Twelve slots in a motor's stator each hold the sides of two coils. We need a piece that closes the slot toward the rotor and keeps those coils apart: 36,000 a year.

Sizes are from the motor's axis. Teeth stand every 30°, 5.2 mm wide with parallel flanks. Measured along a tooth, the slot runs from 19.6 to 34.5, and its mouth is 2.2 wide. A 0.25 mm film lines it, turns in over the tooth tips and stands 3 mm beyond both ends of the 28 mm stack. The coils begin at 20.75 along the tooth. A gap of 1.4 mm remains between them, along the slot's middle.

The piece is pushed in from one end after winding, and varnished. Neighbouring coils may differ by the full 747 V bus. The winding runs near 140 °C and is cut out at 155 °C.

PPS with 40% glass softens above about 90 °C, but at the 155 °C cut-out it still has roughly a third of its cold stiffness or more. That is enough for a piece that only keeps wires in place, and 36,000 a year pays for a mould.

The section is a T. Its bar is 0.8 mm thick and bent into a shallow V, so that each half lies flat on the film over its own tooth tip. It ends 0.1 mm short of the coils. At 4.7 mm wide it bridges the 2.2 mm mouth and leaves 0.25 mm to the liner on each side.

The stem stands in the gap between the coils. It is 1.2 mm thick at the bar and, with 0.6° of draft a side, about 0.9 mm at its tip. That passes the 1.4 mm gap without scraping the enamel. It rises 13.8 mm above the bar and stops just short of the film at the slot's bottom, so no wire can cross.

The length is 34 mm, the same as the liner, so the coils stay parted for 3 mm beyond each end of the iron too.

The model, in FreeCAD:

```python
"""Slot wedge. Its bar shuts the slot over the liner's lips, and its stem parts the two coils"""

import math

import FreeCAD as App
import Part
from FreeCAD import Vector

SLOTS, SHEETS, SHEET_T = 12, 80, 0.35
STACK_L = SHEETS * SHEET_T
TOOTH_W = 5.2
SHOE_AT = 19.6
YOKE_AT = 34.5
LINER_T, CUFF = 0.25, 3  # each slot's liner stands this far beyond both ends of the stack
LINER_L = STACK_L + 2 * CUFF
WEDGE_BAR, WEDGE_STEM = 0.8, 1.2
MOULD_DRAFT = 0.6
COIL_EYE = TOOTH_W / 2 + LINER_T


def outline(points):
    """A closed outline."""
    return Part.makePolygon([*points, points[0]])


HALF_SLOT = 180 / SLOTS


def in_slot(along, across):
    """A place measured on a tooth, as seen from the middle of the slot beside it."""
    return App.Rotation(Vector(0, 0, 1), -HALF_SLOT).multVec(Vector(along, across, 0))


def other_side(side):
    return [Vector(p.x, -p.y, p.z) for p in side[::-1]]


WEDGE_FACES = (SHOE_AT + LINER_T + WEDGE_BAR, SHOE_AT + LINER_T)
WEDGE_CREST, WEDGE_FOOT, WEDGE_TIP = (
    Vector(at / math.cos(math.radians(HALF_SLOT)), 0, 0) for at in (*WEDGE_FACES, YOKE_AT - 2 * LINER_T)
)
WEDGE_EDGE = [in_slot(at, COIL_EYE + LINER_T) for at in WEDGE_FACES]
WEDGE_UNDERSIDE = [*WEDGE_EDGE, WEDGE_FOOT, *other_side(WEDGE_EDGE)]


def stem_section(x, inset):
    y, z = WEDGE_STEM / 2 - inset, LINER_L / 2 - inset
    return outline([Vector(x, -y, -z), Vector(x, y, -z), Vector(x, y, z), Vector(x, -y, z)])


bar = Part.Face(outline([*WEDGE_UNDERSIDE, WEDGE_CREST])).extrude(Vector(0, 0, LINER_L))
bar.translate(Vector(0, 0, -LINER_L / 2))

draft_inset = (WEDGE_TIP.x - WEDGE_FOOT.x) * math.tan(math.radians(MOULD_DRAFT))
stem = Part.makeLoft([stem_section(WEDGE_FOOT.x, 0), stem_section(WEDGE_TIP.x, draft_inset)], True, True)

result = bar.fuse(stem).removeSplitter()
Part.show(result)
```
